- Outer left wall and front jamb of a floor-standing laboratory incubator. 63 mm of foam is injected behind it and bonds to it.
- Datum: floor, middle of the case front; x right, y back, z up, in mm. Case faces: x -300, y 0 and 545; z 35 to 1832.
- Base and roof flanges touch its inside at x -299.2. The back panel's outer face is at y 544.2.
- Kick plate and roof front end at x -239.9, flush with y 0.
- The doorway's plastic trim needs a free edge at x -270, from z 147 to 1793.
- The door gasket's 10 mm magnet, centred on x -286, must hold on the front face.
- Port sleeve, 40 mm diameter, at y 215, z 948; its plug is pulled with about 30 N.
- A rear guard takes M4 screws at x -290, z 90 and 255.
- Rooms of 16 to 30 °C; 400 a year.

The gasket's magnet decides the material: 430 stainless is magnetic and resists rust in a laboratory. The bonded foam stiffens the wall, so 0.8 mm sheet is enough.

One laser-cut blank is bent along two upright edges. The front flange is 60 mm wide at top and bottom, where it meets the roof and kick plate, and is cut back to 30 mm beside the doorway. With an inside bend radius of 3 mm, the flange is flat from x -270 to -296.2, so the magnet, at -281 to -291, lies wholly on flat metal. The 18 mm rear flange laps over the back panel for spot welds.

The port hole is 40.4 mm, which lets the 40 mm sleeve pass. Sheet this thin holds barely one turn of M4 thread, so the guard's screws get 6 mm holes for rivet nuts. The front flange takes no screws and has no holes: a hole there would open into the foam space, so foam would ooze out at the front as it is injected. The outside is brushed, which also breaks the cut edges.

CAD program (build123d, mm):

```python
"""Left side."""

from math import radians, tan
from build123d import *

SKIN = 0.8
HEAVY = 2
PLATE = 4
THICK = 8
LAP = 18
EDGE_R = 3  # inside radius of the upright edges of case and door
NUT_D = 6
HALF = 300
DEPTH = 545
SKIRT, ROOF = 35, 1832
FLOOR = 160
CEILING = 1780
MIDDLE = (FLOOR + CEILING) / 2
REBATE_SIZE = (530, 1636)
BREAK = 5
JAMB = 240
PORT = (215, 948)
PORT_D = 40
GUARD_X = 279
GUARD_Z = (60, 285)
ARM_X = 279
ARM_W = 30
GUARD_SCREWS = [(s * (GUARD_X + 11), z) for s in (-1, 1) for z in (GUARD_Z[0] + 30, GUARD_Z[1] - 30)]


def push(face, axis, span, mode=Mode.ADD):
    """Extrudes a section along an axis."""
    plane = {"X": Plane.YZ.offset(span[0]), "Y": Plane.XZ.offset(-span[0]), "Z": Plane.XY.offset(span[0])}[axis]
    way = {"X": Axis.X, "Y": Axis.Y, "Z": Axis.Z}[axis].direction
    extrude(plane * face, span[1] - span[0], dir=way, mode=mode)


def slab(axis, span, size, places=((0, 0),), r=0, mode=Mode.ADD):
    """Rounds of one diameter, or rectangles of one size, at each place."""
    with BuildSketch(mode=Mode.PRIVATE) as section:
        with Locations(*places):
            if not isinstance(size, tuple):
                Circle(size / 2)
            elif r:
                RectangleRounded(*size, r)
            else:
                Rectangle(*size)
    push(section.sketch, axis, span, mode)


def cut(axis, span, size, places=((0, 0),), r=0):
    slab(axis, span, size, places, r, Mode.SUBTRACT)


def pierce(axis, at, size, places, r=0):
    """Holes through the sheet that lies at this coordinate."""
    cut(axis, (at - PLATE, at + PLATE), size, places, r)


def bent(points, radii):
    """Lines through the points, with an arc at each corner."""
    points = [Vector(p) for p in points]
    edges, at = [], points[0]
    for before, corner, after, r in zip(points, points[1:], points[2:], radii):
        a, b = (corner - before).normalized(), (after - corner).normalized()
        back = r * tan(radians(a.get_angle(b) / 2))
        if (corner - a * back - at).length > 0.001:
            edges.append(Edge.make_line(at, corner - a * back))
        at = corner + b * back
        edges.append(Edge.make_tangent_arc(corner - a * back, a, at))
    return edges + [Edge.make_line(at, points[-1])]


def fold(axis, span, points, t=SKIN, r=0):
    """Sheet with square bends of inside radius r, or else t; the metal lies left of the line through the points."""
    points, r = [Vector(p) for p in points], r or t
    lefts = [Vector(0, 0, 1).cross(b - a).normalized() * t for a, b in zip(points, points[1:])]
    other = [p + a + b for p, a, b in zip(points, [Vector(), *lefts], [*lefts, Vector()])]
    radii = [r + t if a.cross(b).Z > 0 else r for a, b in zip(lefts, lefts[1:])]
    ends = [Edge.make_line(points[k], other[k]) for k in (0, -1)]
    push(Face(Wire(bent(points, radii) + bent(other, [2 * r + t - q for q in radii]) + ends)), axis, span)


def arm_notch():
    cut("Y", (-1, 3 * HEAVY), (ARM_W + 1, 2 * THICK + 1), [(ARM_X, SKIRT)])


def rebate(margin):
    return tuple(size + 2 * margin for size in REBATE_SIZE)


def doorway():
    pierce("Y", 0, rebate(BREAK), [(0, MIDDLE)])


s = -1

with BuildPart() as side:
    fold("Z", (SKIRT, ROOF), [(s * JAMB, 0), (s * HALF, 0), (s * HALF, DEPTH), (s * (HALF - LAP), DEPTH)][::s], r=EDGE_R)
    doorway()
    pierce("Y", DEPTH, NUT_D, GUARD_SCREWS)
    if s < 0:
        pierce("X", -HALF, PORT_D + 0.4, [PORT])
    else:
        arm_notch()

result = side.part
```
